Design the seat for a castor under a 240 kg vacuum pump.

- Above it runs a closed steel box rail, 70 mm wide with a 3 mm wall and outside corners rounded to 6 mm. Its underside is 75 mm above the floor, and its inside can't be reached. It has four 8 mm holes on a 48 mm square.
- Below it comes a bought swivel castor, 69 mm high. Its plate is 60 x 60 mm and 3 mm thick, with holes for four M6 screws on the same square.
- The castor pushes up with 590 N, or 1,180 N when the machine rocks on two wheels. On a truck, 590 N can also act sideways at the floor.
- A worn castor has to come off with a spanner or key from below.
- 4,000 seats a year.

The castor needs four threads, and the rail can't provide them. Its wall is 3 mm thick, only three turns of M6, and no nut can be held inside. So I weld a 6 mm plate of S235 under the rail and tap it. The plate fills the height between rail and castor and doubles the thread to six turns.

The sideways load decides how hard the screws are pulled. At 69 mm below the plate, 590 N tips the castor with 41 N·m. Over the 48 mm between the screw rows, two screws share 850 N, or about 425 N each.

The plate is 64 mm square. That supports the whole castor plate with 2 mm to spare all round, and stays 3 mm inside the rail on each side. Its corners are rounded to 5 mm. The rail's underside is flat over only 58 mm, so along the rail the plate's edges stand 0.8 mm off the rounded steel, and the weld bridges that gap.

It is laser-cut, drilled, tapped and tumbled, and coated together with the welded base.

CAD program (CadQuery, mm):

```python
"""Castor pad. z = 0 is its underside, where the castor's plate bears, 69 mm above the floor."""

import cadquery as cq

CASTOR_HOLES = 48
CASTOR_PAD = (64, 64, 5)
CASTOR_PAD_T = 6

width, height, corner_radius = CASTOR_PAD

result = (
    cq.Workplane("XY")
    .rect(width, height)
    .extrude(CASTOR_PAD_T)
    .edges("|Z")
    .fillet(corner_radius)
    # The four corners of a hole pattern.
    .faces(">Z")
    .workplane(origin=(0, 0, CASTOR_PAD_T))
    .rarray(CASTOR_HOLES, CASTOR_HOLES, 2, 2)
    .hole(6)
)
```
